Design the part that carries a plotter's pen lift in front of its beam. Heights are from the beam's rail block, whose mounting face looks down; sideways is from the pen's centre line; depth is from this part's front face.

- Rail block: centre 18 mm left, 19 mm deep; four M3 threads, 15 mm in depth by 10 mm sideways. A drive plate shares the rear two screws from below and is located by two 2.5 mm pins, 6.5 mm either side.
- Beam: front 6 mm deep, with a slot from 3.75 mm below to 2.75 mm above.
- NEMA 17 lift motor behind: axis 34.5 mm up.
- Vertical 9 mm rail in front: from -20 to +25 mm, M3 at -8.5 and +11.5.
- M3 threads on the right: 34 mm out at -14 and -4; 33.5 mm at +7.5; 7.6 mm at -17.7. M2: 7.5 mm at +47.7.

The head weighs 0.83 kg and accelerates at 2 m/s². 1,500 a year.

Motor, pen rail and beam block should share one piece, because every joint between them would add error at the pen. I cut it from 3 mm steel, which gives an M3 screw six threads.

The link through the beam is a tongue 21 mm wide, folded back from the plate. It passes the 6.5 mm slot with 0.75 mm below it. The bend ends 5 mm behind the front face, 1 mm short of the beam, so only flat metal enters the slot. Reliefs 3 mm wide free the tongue on both sides. Before folding, the tongue hangs below its bend, so the plate is open there and reaches its full depth only to the right, just far enough across to back the pen rail.

The plate is 42 mm wide at the motor. A wing 37.5 mm out to the right holds the outer threads. A narrower wing runs 62 mm out to the left. The tongue is bent over a narrow die, and threads and pin holes follow in a jig.

The model, in build123d:

```python
"""Carriage plate. Carries the lift motor (NEMA 17), the Z rail and the pointer; its tongue reaches through the beam to an MGN9C block.

x runs back from the front face, y to the left from the pen's centre line, z up; the block's mounting face is at z = 89.
In the constants the front face is at x = 234, which the model takes off.
"""

import math
from build123d import *

RIGHT, LEFT = -1, 1
SIDES = (RIGHT, LEFT)
SHEET = 2
PLATE, PLATE_R = 3, 2
CORNER_R = 2
M2 = 2
M3 = 3
CLEAR_M3 = 3.4
PIN_D = 2.5
HEADS = {("cap", 1.6): (3, 1.6, 1.5), ("cap", 2): (3.8, 2, 1.5), ("cap", 3): (5.5, 3, 2.5), ("button", 3): (5.7, 1.65, 2), ("button", 5): (9.5, 2.75, 3), ("pan", 3): (5.6, 2.4, 2)}  # diameter, height, key
MOTOR_PITCH = 31
PILOT_HOLE = 22.3
RAIL_PITCH = 20
BLOCK_HEIGHT = 10
BLOCK_ACROSS = 15
SHORT_BLOCK, SHORT_BLOCK_PITCH = 28.9, 10
BEAM_TOP = 101
X_RAIL_X = 253
X_RAIL_Z = BEAM_TOP - SHEET
CARRIAGE_X = 234
CARRIAGE_WIDTH, CARRIAGE_TOP, CARRIAGE_BOTTOM = 42, 144.5, 65
WING_RIGHT, WING_TOP, WING_LEFT, WING_LEFT_Z = -37.5, 101, 62, (85, 98)
X_BLOCK_Y, TONGUE_RIGHT, TONGUE_LEFT, TONGUE_END, RELIEF = 18, 7.5, 28.5, 264, 3
X_PINS = [(X_RAIL_X, X_BLOCK_Y + side * 6.5) for side in SIDES]  # they clock the motor plate on the tongue
TONGUE_TOP = X_RAIL_Z - BLOCK_HEIGHT
MOTOR_PLATE_TOP = TONGUE_TOP - PLATE
POINTER_SCREWS = [(-34, z) for z in (75, 85)]
LEVER_SCREW = (-33.5, 96.5)
Z_MOTOR_Z, LIFT = 123.5, 10
Z_RAIL_FROM = 69
Z_RAIL_FIRST = 11.5
Z_BLOCK_Z = 98.5
Z_RAIL_SCREWS = [Z_RAIL_FROM + Z_RAIL_FIRST + RAIL_PITCH * k for k in (0, 1)]
STOP_SCREW = (-7.6, Z_BLOCK_Z - SHORT_BLOCK / 2 - LIFT - HEADS["cap", M3][0] / 2)
CAM_NOSE_R = 3.5
CAM_ARM = 12.5
CAM_REST = 10
CAM_NOSE_Y, CAM_NOSE_UP = -CAM_ARM * math.sin(math.radians(CAM_REST)), CAM_ARM * math.cos(math.radians(CAM_REST))
CAM_STOP_OFF = CAM_NOSE_R + HEADS["cap", M2][0] / 2
CAM_STOP = (CAM_NOSE_Y - CAM_STOP_OFF * math.cos(math.radians(CAM_REST)), Z_MOTOR_Z + CAM_NOSE_UP + CAM_STOP_OFF * math.sin(math.radians(CAM_REST)))


def square(along, across, at=(0, 0)):
    """The corners of a rectangular hole pattern."""
    return [(at[0] + a * along / 2, at[1] + b * across / 2) for a in (-1, 1) for b in (-1, 1)]


def bend(start, one_way, other_way, length, thick, radius):
    """A right-angle bend about an axis through start; it fills the quarter between the two ways and runs along their cross product."""
    with BuildPart() as quarter:
        with BuildSketch(Plane(start, x_dir=one_way, z_dir=Vector(one_way).cross(Vector(other_way)))):
            Circle(radius + thick)
            Circle(radius, mode=Mode.SUBTRACT)
            Rectangle(radius + thick, radius + thick, align=Align.MIN, mode=Mode.INTERSECT)
        extrude(amount=length)
    return quarter.part


def corners_at(sketch, points):
    return [v for v in sketch.vertices() if any(math.dist((v.X, v.Y), p) < 0.01 for p in points)]


Z_MOTOR_SCREWS = square(MOTOR_PITCH, MOTOR_PITCH, (0, Z_MOTOR_Z))
X_BLOCK_SCREWS = square(BLOCK_ACROSS, SHORT_BLOCK_PITCH, (X_RAIL_X, X_BLOCK_Y))

outer, half = PLATE + PLATE_R, CARRIAGE_WIDTH / 2
bend_z, tongue_width = TONGUE_TOP + PLATE_R, TONGUE_LEFT - TONGUE_RIGHT
with BuildPart() as plate:
    with BuildSketch(Plane.YZ) as face:
        rounded = [(WING_LEFT, WING_LEFT_Z[0]), (WING_LEFT, WING_LEFT_Z[1]), (half, WING_LEFT_Z[1]), (half, CARRIAGE_TOP), (-half, CARRIAGE_TOP), (-half, WING_TOP),
                   (WING_RIGHT, WING_TOP), (WING_RIGHT, CARRIAGE_BOTTOM), (TONGUE_RIGHT - RELIEF, CARRIAGE_BOTTOM)]
        Polygon(*rounded, (TONGUE_RIGHT - RELIEF, bend_z), (TONGUE_LEFT + RELIEF, bend_z), (TONGUE_LEFT + RELIEF, WING_LEFT_Z[0]), align=None)
        fillet(corners_at(face, rounded), CORNER_R)
        with Locations((TONGUE_RIGHT - RELIEF / 2, bend_z), (TONGUE_LEFT + RELIEF / 2, bend_z)):
            Circle(RELIEF / 2, mode=Mode.SUBTRACT)
        with Locations((0, Z_MOTOR_Z)):
            Circle(PILOT_HOLE / 2, mode=Mode.SUBTRACT)
        with Locations(*Z_MOTOR_SCREWS):
            Circle(CLEAR_M3 / 2, mode=Mode.SUBTRACT)
        with Locations(*[(0, z) for z in Z_RAIL_SCREWS], STOP_SCREW, LEVER_SCREW, *POINTER_SCREWS):
            Circle(M3 / 2, mode=Mode.SUBTRACT)
        with Locations(CAM_STOP):
            Circle(M2 / 2, mode=Mode.SUBTRACT)
    extrude(amount=PLATE)
    add(bend((outer, TONGUE_LEFT, bend_z), (-1, 0, 0), (0, 0, -1), tongue_width, PLATE, PLATE_R))
    with BuildSketch(Plane.XY.offset(MOTOR_PLATE_TOP)) as tongue:
        with Locations((outer, TONGUE_RIGHT)):
            Rectangle(TONGUE_END - CARRIAGE_X - outer, tongue_width, align=Align.MIN)
        fillet(tongue.vertices().group_by(Axis.X)[-1], CORNER_R)
        with Locations(*[(x - CARRIAGE_X, y) for x, y in X_BLOCK_SCREWS]):
            Circle(CLEAR_M3 / 2, mode=Mode.SUBTRACT)
        with Locations(*[(x - CARRIAGE_X, y) for x, y in X_PINS]):
            Circle(PIN_D / 2, mode=Mode.SUBTRACT)
    extrude(amount=PLATE)

result = plate.part
```
